A scrap grab hangs from its carrier on a 60 mm steel pin, and two of these bushes line the grab's eye so that it can swing on that pin. The eye is 105 mm thick with a plain 72 mm bore right through; measured from its middle plane, a 9 mm grease hole breaks into the bore 14 mm to one side, and grease must reach both bushes from there. Together they carry 77 kN with slow swinging and knocks, outdoors in grit and rain, and 160 are needed a year.

The pin and the eye fix both diameters, so the length, the material and the hold in the eye are left to choose. The bush is turned from 16MnCr5, case hardened and ground: a hard skin for grit, a tough core for knocks.

Each bush is 32 mm long. Set 1 mm below the eye's face, its inner end lies 19.5 mm from the middle plane. The grease hole's edge is at 18.5 mm, so the hole stays open and the space between the bushes fills with grease. With 1 mm chamfers, 30 mm of length bears: 38,500 N/(60 × 30) = 21 MPa.

The outside is 72.08 mm, a press fit that needs no other fastening. Pressing closes the 60 mm bore by about 0.06 mm, so it must be honed afterwards unless the carrier's pin is under size. The same chamfers lead the bush into its seat and the pin into the bush. No groove is needed, since grease enters from the inner end.

The model, in build123d:

```python
"""Eye bush. Z is the pin's axis; z = 0 is the bush's own middle, 35.5 mm from the eye's middle plane."""

from math import sqrt
from build123d import *

PRESS = 0.08
EDGE = 1
EYE_BUSH = (60, 72, 32)


def outline(points):
    """A face through the points. One with a third number is reached by an arc of that radius, which turns left if it is positive."""
    edges = []
    for a, b in zip(points, [*points[1:], points[0]]):
        start, end = Vector(*a[:2]), Vector(*b[:2])
        if len(b) == 2:
            edges.append(Edge.make_line(start, end))
            continue
        chord = end - start
        rise = abs(b[2]) - sqrt(max(b[2] ** 2 - chord.length ** 2 / 4, 0))
        right = Vector(chord.Y, -chord.X).normalized() * (1 if b[2] > 0 else -1)
        edges.append(Edge.make_three_point_arc(start, (start + end) / 2 + right * rise, end))
    face = Face(Wire(edges))
    return face if face.normal_at().Z > 0 else -face


def section(points):
    """Half section of a turned shape, from diameters and heights."""
    return Plane.XZ * outline([(d / 2, z) for d, z in points])


def band(inside, outside, z0, z1):
    return section([(inside, z0), (outside, z0), (outside, z1), (inside, z1)])


def bush(bore, seat, length):
    with BuildPart() as part:
        revolve(band(bore, seat + PRESS, -length / 2, length / 2), Axis.Z)
        chamfer(part.edges().filter_by(GeomType.CIRCLE), EDGE)
    return part.part


result = bush(*EYE_BUSH)
```
